- Axle for a small steel disc on the short arm of a hand plane's levelling lever. The disc rolls in a slot in the blade and pushes it sideways.
- Disc: 10.8 mm across, 2.66 mm thick, bore 4.3 mm, with a 90° countersink 0.9 mm deep on its outer face. It must stay free to turn.
- Lever: hard strip 1.52 mm thick, 10.8 mm wide here. Its back slides on a flat iron face, so nothing may stand out there.
- Above the disc, a plate lies 3.28 mm from the lever's front face.
- Side load on the disc: 460 N, from 70 N of thumb at 59 mm, on a 9 mm arm.
- Quantity: 20,000 a year.

The rivet has to be tight in the lever and loose in the disc, so it has a shoulder. That is 4.2 mm across and 2.76 mm long, which gives the disc 0.1 mm of play in its bore and 0.1 to 0.15 mm endways however hard the tail is peened.

The head is a 90° cone sunk in the disc. Its top lies 2.76 mm above the lever, half a millimetre under the plate.

A 3 mm shank passes through the lever and is peened into a countersink 0.9 mm deep, flush with the sliding face. Under 460 N it shears at 460 / 7.1 = 65 MPa, while the shoulder, bearing on the lever, resists tipping.

It is cold headed from C10C wire, soft enough to peen, and nickel plated.

The part in CadQuery (millimetres):

```python
"""Disc rivet."""

import cadquery as cq

LATERAL_T = 1.52
DISC_T = 2.66
DISC_RIVET_D = 3
DISC_HOLE, DISC_PLAY, DISC_SINK = 4.3, 0.1, 0.9  # the disc rolls on the shoulder of its rivet
AXLE_R, AXLE_L = (DISC_HOLE - DISC_PLAY) / 2, DISC_T + DISC_PLAY
DISC_AXLE = [(0, AXLE_L), (AXLE_R + DISC_SINK, AXLE_L), (AXLE_R, AXLE_L - DISC_SINK), (AXLE_R, 0)]


def turned(profile):
    """A round piece from its half section (r, z)."""
    return cq.Workplane("XZ").polyline(profile).close().revolve(360, (0, 0), (0, 1))


r = DISC_RIVET_D / 2

result = turned(DISC_AXLE + [(r, 0), (r, DISC_SINK - LATERAL_T), (r + DISC_SINK, -LATERAL_T), (0, -LATERAL_T)])
```
